This is the shin tube of a powered prosthesis, 25 a year, which carries the wearer from a clamp at the ankle to a standard adapter for 34 mm tube. From the clamp's floor as datum, the bore is 34.04 mm wide and 65 mm deep, a strain sensor is bonded to the outside from 87 to 99 mm, and at least 110 mm must stand above the clamp, which the prosthetist then shortens; until then a cap with a plug 30.57 mm in diameter and 6 mm long closes the top. The worst load is 1,500 N on the toe, which bends the tube with 234 N m over its whole height, and it also sees 2,500 N along its axis in a hard landing.

With the outside fixed at 34 mm, the wall is the main choice. Drawn 6061-T6 tube with a 2 mm wall has a section modulus of 1,520 mm³, so 234 N m give 154 MPa. The weakest place is the top, where the bore is opened to 30.5 mm for the cap: there bending and axial load reach about 180 MPa, against a yield of about 275 MPa. Shortening the tube removes that place.

The length is 195 mm, which leaves 130 mm above the clamp for sensor and adapter. Common drawn tube can be 0.1 mm oversize and would then not enter the clamp's 34.04 mm bore, so the tube must be ordered with its outside held between 33.95 and 34.00 mm. It then needs only facing, chamfers and the cap's seat, 7 mm deep, so the plug does not bottom. The lower outer edge has a 0.6 mm chamfer to enter the clamp's close bore. The outside stays plain, for clamp, sensor and adapter alike.

CAD program (OpenSCAD, mm):

```openscad
// Pylon.

$fn = 96;

CLAMP_FLOOR = 160;

// 34 mm tube, for standard tube adapters
PYLON_D = 34;
PYLON_WALL = 2;
PYLON_CHAMFER = 0.6;
PYLON_TOP = 357;

CAP_T = 2;
CAP_PLUG = 6;
CAP_SEAT_D = 30.5;

PYLON_LONG = PYLON_TOP - CAP_T - CLAMP_FLOOR;
PYLON_BORE = PYLON_D - 2 * PYLON_WALL;
CAP_SEAT = [
    [CAP_SEAT_D / 2 + 0.3, PYLON_LONG],
    [CAP_SEAT_D / 2, PYLON_LONG - 0.3],
    [CAP_SEAT_D / 2, PYLON_LONG - CAP_PLUG - 1],
    [PYLON_BORE / 2, PYLON_LONG - CAP_PLUG - 1.5]
];

module pylon() {
    rotate_extrude()
        polygon(concat([
            [PYLON_BORE / 2, 0],
            [PYLON_D / 2 - PYLON_CHAMFER, 0],
            [PYLON_D / 2, PYLON_CHAMFER],
            [PYLON_D / 2, PYLON_LONG]
        ], CAP_SEAT));
}

pylon();
```
